To suit dies of different thickness, a hydraulic motor turns a large ring gear that drives the nuts on the machine's tie bars. I need the pinion on the motor's shaft.

The ring gear has 100 straight teeth, module 5, 20 degrees, and is 50 mm wide. The two axes are 295.5 mm apart. The motor gives up to 380 N m at about 76 rpm, in both directions, and only runs during die changes.

Its shaft is 25.02 mm in diameter. The key is 8 mm wide and 32 mm long, with its top 15.5 mm from the axis. Measured from the platen's face, the ring gear lies from 1 to 51 mm, the motor's shaft ends at 12 mm, its key lies from 15 to 47 mm, and the motor's bracket starts at 56 mm. A sheet guard keeps most dirt out, and the teeth are greased by hand. Order quantity is 60 a year.

The centre distance decides the tooth count. With 18 teeth the pitch circles touch at 5 x (100 + 18) / 2 = 295 mm, and the extra 0.5 mm only adds a little backlash. Eighteen is also just enough for a 20 degree tooth to be hobbed without undercut.

The force at the teeth is 380,000 N mm / 45 mm = 8,440 N. On a 50 mm face with a form factor of 0.31 the root sees 8,440 / (50 x 5 x 0.31) = 109 MPa.

The key presses on about 117 mm² of the keyway's side, 13.7 mm from the axis: 27,700 N / 117 mm² = 237 MPa. So the pinion is 42CrMo4, with hardened teeth.

It is as wide as the ring gear, 50 mm, and clears the bracket by 5 mm. The 25 mm bore is ground for a light press on the shaft, and the broached keyway is 15.8 mm deep from the axis, 0.3 mm above the key.

CAD program (CadQuery, mm):

```python
"""Pinion. Its end at z = 0 lies 1 mm from the platen's face."""

import math
import cadquery as cq


def polar(r, angle):
    return r * math.cos(math.radians(angle)), r * math.sin(math.radians(angle))


SIDES = (-1, 1)
MODULE, GEAR_W, BACKLASH = 5, 50, 0.2
PINION_TEETH = 18
PINION_KEY = (25, 8, 15.8)


def gear(teeth, width):
    """Spur teeth of 20 degrees about z, one of them on +x, for a small wheel of less than 30 teeth."""
    pitch, pressure = MODULE * teeth / 2, math.radians(20)
    base, root, tip = pitch * math.cos(pressure), pitch - 1.25 * MODULE, pitch + MODULE
    swept = (pitch - root) / math.tan(pressure)
    foot = math.hypot(root, swept)
    step = 360 / teeth

    def half_width(r):
        roll = math.acos(base / r)
        return math.degrees((math.pi * MODULE / 2 - BACKLASH) / (2 * pitch) + math.tan(pressure) - pressure - math.tan(roll) + roll)

    def hob_corner(t):
        """The curve that the hob's corner leaves at the root of a small wheel, as radius and angle from the tooth's middle."""
        gap = (math.pi * MODULE / 4 - BACKLASH / 2 - (pitch - root) * math.tan(pressure) - t) / pitch + math.atan(t / root)
        return math.hypot(root, t), step / 2 - math.degrees(gap)

    flank = [(r, half_width(r)) for r in (foot, (2 * foot + tip) / 3, tip)]
    trochoid = [hob_corner(k * swept / 4) for k in range(4)] + flank[:1]
    land = trochoid[0][1]

    rim = cq.Workplane("XY").moveTo(*polar(root, -land))
    for k in range(teeth):
        mid = k * step
        rise, fall = ([polar(r, mid + s * angle) for r, angle in flank] for s in SIDES)
        root_in, root_out = ([polar(r, mid + s * angle) for r, angle in trochoid] for s in SIDES)
        rim = (
            rim.spline(root_in[1:], includeCurrent=True)
            .threePointArc(rise[1], rise[2])
            .threePointArc(polar(tip, mid), fall[2])
            .threePointArc(fall[1], fall[0])
            .spline(root_out[-2::-1], includeCurrent=True)
            .threePointArc(polar(root, mid + step / 2), polar(root, mid + step - land))
        )
    return rim.close().extrude(width)


bore, key, floor = PINION_KEY
pinion = (
    gear(PINION_TEETH, GEAR_W)
    .cut(cq.Workplane("XY").circle(bore / 2).extrude(GEAR_W))
    .cut(cq.Workplane("XY").box(floor, key, GEAR_W, centered=(False, True, False)))  # DIN 6885 keyway 8
)

result = pinion
```
